A small classroom robot needs a top platform on which buyers mount their own electronics. About 2,000 a year are needed.

- It rests on four brass posts, 4.7 mm across flats with M3 threads, at (67.5, -30.5), (30.5, 67.5), (-67.5, 30.5) and (-30.5, -67.5) mm from its centre.
- It carries 0.5 kg, anywhere near the middle.
- Boards and battery holders are fixed with M3 screws. Their hole spacings vary, and drilling should be rare.
- Motor leads come up in the middle as a bundle of up to 15 mm.
- On the 45 degree diagonals it must end within 75 mm of the centre, so that a key can reach the wheel hubs from above.
- It must not short a board that lies on it.

Variable hole spacings call for slots rather than holes, and a laser cuts slots in sheet without a tool. Acrylic insulates the boards.

Ten cross slots, 54 mm long, fill the middle. Six lengthwise slots flank them, 100, 80 and 60 mm long. They shorten in steps so that 12 mm of sheet remains between their ends and the diagonal edges. All are 3.6 mm wide for M3. Within each group the pitch is 10 mm, which leaves 6.4 mm bars. A board slides freely along a slot but has to suit the pitch across it.

A 17 mm hole passes the leads. The most loaded section runs along an inner cross slot. There the middle, cut off from the sides by the 100 mm slots, hangs on two strips 6.5 mm wide. At 4 mm thick they see at most 5 x 148 / 4 = 185 N mm, about 5 MPa, or 11 MPa if one strip took it all. Acrylic breaks at about 70 MPa. The octagon is 145 mm across and ends 72.8 mm out on the diagonals. Eight corner holes of 3.4 mm include the four for the posts, and each free side has a 6.4 mm hole.

The model, in CadQuery:

```python
"""Upper deck."""

import cadquery as cq

DECK_AF = 145  # across the sides without a wheel
DECK_SIDE = 61  # length of those sides
DECK_T = 4
DECK_CORNER_R = 1
M3_CLEAR = 3.4
POST_OUT, POST_ASIDE = 67.5, 30.5  # a corner hole, from the centre
CABLE_HOLE_D = 17
SIDE_HOLE_D, SIDE_HOLE_R = 6.4, 66
SLOT_W, SLOT_PITCH = 3.6, 10  # slots pass M3 screws
CROSS_SLOT_L, CROSS_SLOT_FIRST, CROSS_SLOTS = 54, 17.7, 5
LONG_SLOT_FIRST, LONG_SLOT_L = 35.3, (100, 80, 60)


def quarter_turns(x, y):
    return [(x, y), (-y, x), (-x, -y), (y, -x)]


DECK_OUTLINE = [p for pair in zip(quarter_turns(DECK_AF / 2, -DECK_SIDE / 2), quarter_turns(DECK_AF / 2, DECK_SIDE / 2)) for p in pair]
POSTS = quarter_turns(POST_OUT, -POST_ASIDE)
CORNER_HOLES = POSTS + quarter_turns(POST_OUT, POST_ASIDE)
SIDE_HOLES = quarter_turns(SIDE_HOLE_R, 0)
UPPER_SLOTS = [(0, side * (CROSS_SLOT_FIRST + k * SLOT_PITCH), CROSS_SLOT_L, 0) for side in (1, -1) for k in range(CROSS_SLOTS)]
UPPER_SLOTS += [(side * (LONG_SLOT_FIRST + k * SLOT_PITCH), 0, length, 90) for side in (1, -1) for k, length in enumerate(LONG_SLOT_L)]
UPPER_HOLES = [(CABLE_HOLE_D, [(0, 0)]), (SIDE_HOLE_D, SIDE_HOLES), (M3_CLEAR, CORNER_HOLES)]

plate = cq.Workplane("XY").polyline(DECK_OUTLINE).close().extrude(DECK_T).edges("|Z").fillet(DECK_CORNER_R)

for diameter, places in UPPER_HOLES:
    plate = plate.faces(">Z").workplane(origin=(0, 0, 0)).pushPoints(places).hole(diameter)

for x, y, length, direction in UPPER_SLOTS:
    plate = (
        plate.faces(">Z")
        .workplane(origin=(0, 0, 0))
        .pushPoints([(x, y)])
        .slot2D(length, SLOT_W, direction)
        .cutThruAll()
    )

result = plate
```
